- Reinforces a 1.5 mm sheet steel roof where an antenna mast stands; 200 a year.
- Datum: the mast's axis, over a 50 mm opening in the roof.
- The mast's foot is 82 mm across and has three M4 threads from below, 6 mm deep, on a 36 mm circle. M4 x 8 screws are used.
- A rubber grommet, 17.5 mm across, hangs out of the foot's centre with two leads in it.
- Four M4 button screws, heads 7.6 mm, on a 70 mm square, hold the roof down to the frame and must be reachable with the mast in place.
- A grab at the antenna puts 20 Nm into the foot.
- Rain must not get under it.

The roof is open under the mast, so this plate bridges the gap and takes the mast's screws. It is 3.04 mm DC01, laser-cut flat. An M4 x 8 screw then enters the foot by 5 mm, short of the 6 mm thread's end.

If one screw alone held against the 20 Nm, with the foot tipping over its far edge 59 mm away, it would pull about 340 N, which is little for an M4.

At 86 mm square the plate overlaps the opening by 18 mm at its sides. The four roof screws sit in its corners, 49.5 mm from the axis, so their heads clear the 82 mm foot by almost 5 mm and a key reaches them. The centre hole is 18.5 mm, which lets the grommet through and leaves metal round the three screw holes.

The plate is welded to the roof all round, which keeps rain out at its edge, and is coated with it. Rain could still creep in under the mast's foot and down the four roof screws' holes, so the foot is bedded in sealant, and the roof screws need some under their heads.

The model, in CadQuery:

```python
"""Antenna plate."""

import cadquery as cq

CLEAR = {3: 3.4, 4: 4.5, 5: 5.5, 6: 6.6, 8: 9, 10: 11}
ANTENNA_THREAD = 16
ANTENNA_PITCH = 1.5
POST_BORE = ANTENNA_THREAD - ANTENNA_PITCH
FOOT, FOOT_T, FOOT_HOLES, POST_PCD = 86, 3.04, 70, 36

plate = (
    cq.Workplane("XY")
    .rect(FOOT, FOOT)
    .extrude(FOOT_T)
    .edges("|Z")
    .fillet(3)
)
holes = (
    cq.Workplane("XY")
    .circle(POST_BORE / 2 + 2)
    .rarray(FOOT_HOLES, FOOT_HOLES, 2, 2)
    .circle(CLEAR[4] / 2)
    .extrude(FOOT_T)
)
post_holes = (
    cq.Workplane("XY")
    .polarArray(POST_PCD / 2, 0, 360, 3)
    .circle(CLEAR[4] / 2)
    .extrude(FOOT_T)
)

result = plate.cut(holes).cut(post_holes)
```
